In a recliner drive, a wrap spring stops the lead screw from being turned by its load. I need the piece that turns with the screw and opens that spring, with up to 1.45 N m either way. It is also the screw's rear journal, and it takes the spindle's clamp: up to 1,500 N from a countersunk M5 screw, head 11.2 mm.

From the rear face:
- The lead screw's end is 9 mm in diameter with flats 7.5 apart. It starts at 5.8 mm and has the M5 thread.
- The next clamped piece begins at 19 mm.
- The journal's bush has a bore of 17.2 mm and ends at 5.4 mm.
- From 5.5 mm on, a wheel's fingers surround you, with a bore of 13.1 mm. They leave 47 degrees free either side of a centre line, which is parallel to the lead screw's flats.
- In that gap are the spring's two tangs, inside a coil of 18 mm bore. Each tang's inner face is parallel to the 47 degree radius, 2.75 mm inside it.

Greased; 200,000 a year.

Journal, clamp and lug in one small steel piece, 200,000 times a year, is a job for pressing and sintering: all its faces lie along the press's stroke. Tumbling takes off the burrs.

The rear flange is 17 mm in diameter and 5.3 mm long, so it runs in the bush with 0.2 mm of play. Its face has the countersink for the M5 head. The lead screw ends 0.5 mm short of the flange, so the clamp force goes down the barrel to the next piece, not into the screw's end.

The barrel is 13 mm in diameter, just inside the fingers, and has a bore with two flats for the torque. One lug reaches out to a radius of 8.5 mm, inside the coil. Its flanks are angled so that they meet the tangs flat instead of on an edge. They start 7 degrees away from them, which leaves the spring free while the motor drives.

The model, in build123d:

```python
"""Brake dog. Turned by the load, its lug opens the spring against the drum. Its flange is the spindle's rear journal"""

from build123d import *

DOG_D, LUG_R, DOG_FLANGE, DOG_XS = 13, 8.5, 5.3, (24, 43)  # DOG_XS: rear face and far end as places along the spindle; only their difference, 19, counts here, and z = 0 is the rear face
KEYWAYS = [(0, 47), (127, 21), (-127, 21)]
RING_WIRE = 1.5
TANG_ANGLE = KEYWAYS[0][1]
TANG_BEND = 2
TANG_PLAY = 7
SEAT_D = 9
FLATS = 7.5
END_SCREW = (5, 16, 11.2)
END_CLEAR_D = 5.5
UP = (Align.CENTER, Align.CENTER, Align.MIN)


def both_sides(half):
    """An outline from its half on one side of the sketch's first axis."""
    return half + [(u, -v) for u, v in reversed(half) if v]


def dog_bore():
    with BuildSketch() as bore:
        Circle(SEAT_D / 2 + 0.02)
        Rectangle(2 * SEAT_D, FLATS + 0.06, mode=Mode.INTERSECT)
    return bore.sketch


def brake_dog_outline():
    """The barrel and its lug, whose flanks lie flat against the spring's tangs."""
    flank = TANG_BEND + RING_WIRE / 2
    with BuildSketch() as outline:
        Polygon(*both_sides([tuple(Vector(r, -flank).rotate(Axis.Z, TANG_ANGLE - TANG_PLAY))[:2] for r in (SEAT_D / 2, LUG_R + 1)]), align=None)
        Circle(LUG_R, mode=Mode.INTERSECT)
        Circle(DOG_D / 2)
    return outline.sketch


with BuildPart() as dog:
    Cylinder(LUG_R, DOG_FLANGE, align=UP)
    with BuildSketch(Plane.XY.offset(DOG_FLANGE)):
        add(brake_dog_outline())
        add(dog_bore(), mode=Mode.SUBTRACT)
    extrude(amount=DOG_XS[1] - DOG_XS[0] - DOG_FLANGE)
    with Locations(Rot(180, 0, 0)):
        CounterSinkHole(END_CLEAR_D / 2, END_SCREW[2] / 2, DOG_FLANGE, 90)

result = dog.part
```
